This part swings a waste scoop 154° from its parked place, up and over a bowl's rim. Datum: the swing axis; x runs to the right from the machine's middle, angles run from the rear upward, parked.

- Two plain bearings, each 24 mm long, at x −148.5 and 103, bored to suit.
- A gear's hub from x −136 to −110 drives it with up to 2.6 N m, through an upright 2.5 mm pin at x −115.
- The scoop's holder, x 77 to 119, pivots on a parallel axis 94.5 mm away at 20°. A 2.5 mm pin at x 115, standing at 85°, limits its swing. A domed push-on cap on the rod's end, x 70 to 77, keeps it on.
- To the right of the bearings, a slot 14 mm wide at x 128 gives room 101 mm behind and 103 mm below the axis. In it, a rib 17.7 mm in front of the axis and 75 to 103 mm below it stops the arm when parked.
- Rim and bowl fill the space up to 86 mm from the axis wherever the arm comes down.
- Wet, with cleaner. 30,000 a year.

Shaft, lever and pivot can be one bent rod, with no joints to work loose. Stainless 304 stands the wet and runs directly in plain bearings.

A straight lever would strike the rim. The rod instead turns down at x 128 and then follows an arc of 94 mm radius about its own swing axis. Its inner side stays 91 mm from the axis, 5 mm clear of the rim, and its outer side at 97 mm stays inside the slot's room. A last bend to the left makes the holder's pivot. The tight bends all have 10 mm radius on the centre line, so one bending tool serves.

The diameter is 6 mm. At 2.6 N m the bending in the downward leg is 2,600/21.2 = 123 MPa at the axis. At the leg's foot it is more, as the arc leads back past the axis: a scoop that catches loads the pivot with 2,600/94.5 = 27.5 N, whose lever there is 138 mm, so 27.5 × 138/21.2 = 179 MPa. The pin hole at the gear is no stronger: about 105 MPa in shear. Both are near the limit of soft 304, so the stock is bright drawn. Both ends are chamfered, for the gear and the holder to slide on.

The model, in build123d:

```python
"""Arm, parked. The swing axis runs along x at y 220, z 190; y runs to the rear and z up."""

import math
from build123d import *

DRAFT = 0.6  # least draft, degrees
ARM_Y, ARM_Z, ARM_X = 220, 190, 128
ROD_D, ROD_BEND, ARC_R = 6, 10, 94
ROD_LEFT, ROD_TIP = -162, 72
LEG_ANGLE, WRIST_ANGLE = -100, 20  # about the arm's axis, from the rear upward
HOLDER_SWING = 64
HOLDER_PIN_X = 115
CROSS_PIN_X, CROSS_PIN_D, CROSS_PIN_L = -115, 2.5, 16
SCOOP_PITCH = 117


def tan(degrees):
    return math.tan(math.radians(degrees))


def polar(radius, degrees, about=(0, 0)):
    return about[0] + radius * math.cos(math.radians(degrees)), about[1] + radius * math.sin(math.radians(degrees))


def peg(at, d, length, way=(0, 0, 1), draft=DRAFT):
    """A round boss or core pin, d across at its start and narrowing by the draft."""
    plane = Plane(at, z_dir=way)
    return Solid.make_cone(d / 2, d / 2 - length * tan(draft), length, plane) if draft else Solid.make_cylinder(d / 2, length, plane)


RIGHT = (1, 0, 0)
WRIST_R = math.hypot(ARC_R, ROD_BEND)
WRIST = polar(WRIST_R, WRIST_ANGLE, (ARM_Y, ARM_Z))
HOLDER_PIN_PLACE = Pos(HOLDER_PIN_X, *WRIST) * Rot(SCOOP_PITCH - HOLDER_SWING / 2 - 90, 0, 0) * Pos(0, 0, -CROSS_PIN_L / 2)


def arm_path():
    """Along the axis, down to the arc, round it, and back to the left as the holder's pivot."""
    def at(x, r, angle):
        return Vector(x, *polar(r, angle, (ARM_Y, ARM_Z)))

    knee = math.degrees(math.asin(ROD_BEND / (ARC_R - ROD_BEND)))
    last = WRIST_ANGLE - math.degrees(math.atan(ROD_BEND / ARC_R))
    turn = at(ARM_X - ROD_BEND, 0, 0)
    leg = at(ARM_X, ROD_BEND, LEG_ANGLE), at(ARM_X, (ARC_R - ROD_BEND) * math.cos(math.radians(knee)), LEG_ANGLE)
    arc = at(ARM_X, ARC_R, LEG_ANGLE + knee), at(ARM_X, ARC_R, 0), at(ARM_X, ARC_R, last)
    wrist = Vector(ARM_X - ROD_BEND, *WRIST)
    return Wire([Edge.make_line(at(ROD_LEFT, 0, 0), turn), Edge.make_tangent_arc(turn, RIGHT, leg[0]), Edge.make_line(*leg), Edge.make_tangent_arc(leg[1], leg[1] - leg[0], arc[0]),
                 Edge.make_three_point_arc(*arc), Edge.make_tangent_arc(arc[2], (0, *polar(1, last + 90)), wrist), Edge.make_line(wrist, (ROD_TIP, *WRIST))])


def cross_hole():
    return peg((CROSS_PIN_X, ARM_Y, ARM_Z - CROSS_PIN_L), CROSS_PIN_D, 2 * CROSS_PIN_L, draft=0)


def pipe(path, d, bore=0):
    with BuildPart() as tube:
        with BuildSketch(Plane(path @ 0, z_dir=path % 0)):
            Circle(d / 2)
            if bore:
                Circle(bore / 2, mode=Mode.SUBTRACT)
        sweep(path=path)
    return tube.part


with BuildPart() as arm:
    add(pipe(arm_path(), ROD_D))
    chamfer(arm.faces().filter_by(GeomType.PLANE).edges(), 0.5)
    add([cross_hole(), HOLDER_PIN_PLACE * peg((0, 0, 0), CROSS_PIN_D, CROSS_PIN_L, draft=0)], mode=Mode.SUBTRACT)

result = arm.part
```
